Between an actuator's tubular push rod and its tool plate, an end piece has to pass on 56 N of push and, when a falling load is stopped, an estimated 3 kN of push or pull. Seen from the plate's rear face, an M5 screw enters by 7.7 mm, the tube (16 mm outside, 13 mm bore, threaded M14 x 1 for 9 mm) begins at 8.5 mm, and the tip of a screw inside the tube can come as close as 15.8 mm. A seal and bush for the 16 mm rod must slide off over the piece for service, a spanner must be able to hold it, and 5,000 a year are wanted.

The piece is a short stud with a head, turned from free-cutting steel because it is mostly threads, and nickel-plated against rust.

The head is 8.5 mm long and 15.8 mm across, just under the rod's size, so the seal and bush slide off over it. Four milled flats, 14 mm apart and 6.5 mm long, take the spanner. The head's shoulder rests on the tube's end and passes the push on directly.

Behind it, a 6.5 mm spigot carries the M14 x 1 thread, with a 12.6 mm neck so that the thread runs out before the shoulder. The M5 thread is 10 mm deep. The neck, less that hole, leaves 105 mm², so the 3 kN pull it with 29 MPa. The total length of 15 mm stays 0.8 mm clear of the screw's tip in the worst stop.

CAD program (CadQuery, mm):

```python
"""Rod socket."""

import math
import cadquery as cq

PITCH = {2: 0.4, 2.5: 0.45, 3: 0.5, 4: 0.7, 5: 0.8}
THREAD_RELIEF = 2
THREAD_EDGE = 0.6
PLATE_GAP = 10.5
ROD_TAP = (5, 10)
ROD_X = -2
ROD_THREAD = 14
SOCKET_D, SOCKET_FLATS, SOCKET_FLAT_L, SPIGOT_L, SPIGOT_NECK_D = 15.8, 14, 6.5, 6.5, 12.6
SOCKET_HEAD_L = ROD_X + PLATE_GAP


def slope(degrees):
    return math.tan(math.radians(degrees))


def steps(*stages, start=0):
    """Half section of a stepped round: (diameter, length) after one another along z."""
    points, z = [(0, start)], start
    for d, length in stages:
        points += [(d / 2, z), (d / 2, z + length)]
        z += length
    return cq.Workplane("XZ").polyline(points + [(0, z)]).close()


def drill_depth(d, depth):
    return depth + 2 * PITCH[d]


def tapped_hole(d, depth):
    """A blind thread with its tap drill, going down from z = 0."""
    core, deep = (d - PITCH[d]) / 2, drill_depth(d, depth)
    return (
        cq.Workplane("XZ")
        .polyline([(0, 0), (0, -deep - core * slope(20)), (core, -deep), (core, -depth), (d / 2, -depth), (d / 2, 0)])
        .close()
        .revolve(360, (0, 0, 0), (0, 1, 0))
    )


flats = cq.Workplane("XY").circle(SOCKET_D).rect(SOCKET_FLATS, SOCKET_FLATS).extrude(SOCKET_FLAT_L)

socket = (
    steps((SOCKET_D, SOCKET_HEAD_L), (SPIGOT_NECK_D, THREAD_RELIEF), (ROD_THREAD, SPIGOT_L - THREAD_RELIEF))
    .revolve(360, (0, 0, 0), (0, 1, 0))
    .faces("<Z or >Z")
    .edges()
    .chamfer(THREAD_EDGE)
    .cut(flats)
    .cut(tapped_hole(*ROD_TAP).rotate((0, 0, 0), (0, 1, 0), 180))
)

result = socket
```
